Each feeder on a storage shelf locks itself with a sprung catch that swings up behind a lip. This part provides the lip for a whole row: 40 feeders at 16 mm pitch. Measure forward from the feeders' nose stop and down from the shelf's top.

- The shelf is 4 mm thick and its front edge is at 107 mm. Five M3 countersunk screws come down through it at 90 mm, 160 mm apart, centred on the row.
- With the feeder docked, the catch's holding face is at 112.5 mm and its tip 16.5 mm down. The catch's arm passes 21 mm down. The feeder's body has a face at 116 mm, so the lip must fit between.
- A beam under the shelf has its front face at 70 mm; stay ahead of it.
- The lip must be adjustable by 1.5 mm either way with a gauge.
- Load: 113 N from a full row on a ramp.
- It must conduct. 1,200 a year.

The lip has a 3.5 mm gap to live in, so thin sheet is right: 1.5 mm S235, laser cut and folded three times, then zinc plated so that it conducts and resists rust.

The foot lies against the shelf's underside and ends at 80 mm, 10 mm clear of the beam. From there the section steps down 9 mm, runs forward past the shelf's edge and turns down as the lip. The lip's middle is at 114.3 mm, which leaves about 1 mm to the catch and 1 mm to the feeder's body.

The step gives the catch's tip 2 mm of room under the sheet. The lip ends 20.25 mm down, so it overlaps the catch by 3.75 mm and still clears the arm by 0.75.

Five slots, 6.4 x 3.4 mm, run front to back and allow the 1.5 mm of setting either way on top of normal clearance. At 676 mm long, the lip reaches past the outer feeders.

CAD program (build123d, mm):

```python
"""Latch rail. The feeders' catches hook behind its hanging lip.

The feeders' nose stop is at y = 170, forward is -Y, and the shelf's top is at z = 0.
"""

from build123d import *

THIN = 1.5
PLATE = 4
CLEAR = {3: 3.4, 4: 4.5, 6: 6.6, 8: 9}  # ISO 273 clearance holes
EDGE_R = 2  # sheet corners that hands pass
WALL_L = 676
LATCH_YS, LATCH_STEP, LATCH_LIP = (90, 69, 55.7), 9, 6.5  # back of the foot, web, lip
LATCH_Z = -PLATE - THIN / 2
LATCH_LINE = [(LATCH_YS[0], LATCH_Z), (LATCH_YS[1], LATCH_Z), (LATCH_YS[1], LATCH_Z - LATCH_STEP),
              (LATCH_YS[2], LATCH_Z - LATCH_STEP), (LATCH_YS[2], LATCH_Z - LATCH_STEP - LATCH_LIP)]
LATCH_SCREW_PITCH, LATCH_SCREW_Y = 160, 80
LATCH_SLOT = (CLEAR[3] + 3, CLEAR[3])  # the lip is set from the feeders' nose stop with a gauge
LATCH_SCREWS = [(i * LATCH_SCREW_PITCH, LATCH_SCREW_Y) for i in range(-2, 3)]


def bent(line, t, *radii):
    """Section of a bent sheet, from the corners of its middle line and, unless they are t, its inside radii."""
    with BuildSketch() as section:
        with BuildLine():
            FilletPolyline(*line, radius=[r + t / 2 for r in radii] or 1.5 * t)
        trace(line_width=t)
    return section.sketch


with BuildPart() as rail:
    with BuildSketch(Plane.YZ):
        add(bent(LATCH_LINE, THIN))
    extrude(amount=WALL_L / 2, both=True)
    fillet(rail.faces().sort_by(Axis.Z)[0].edges().group_by(SortBy.LENGTH)[0], EDGE_R)
    with BuildSketch(), Locations(LATCH_SCREWS):
        SlotOverall(*LATCH_SLOT, rotation=90)
    extrude(amount=-PLATE - THIN, mode=Mode.SUBTRACT)

result = rail.part
```
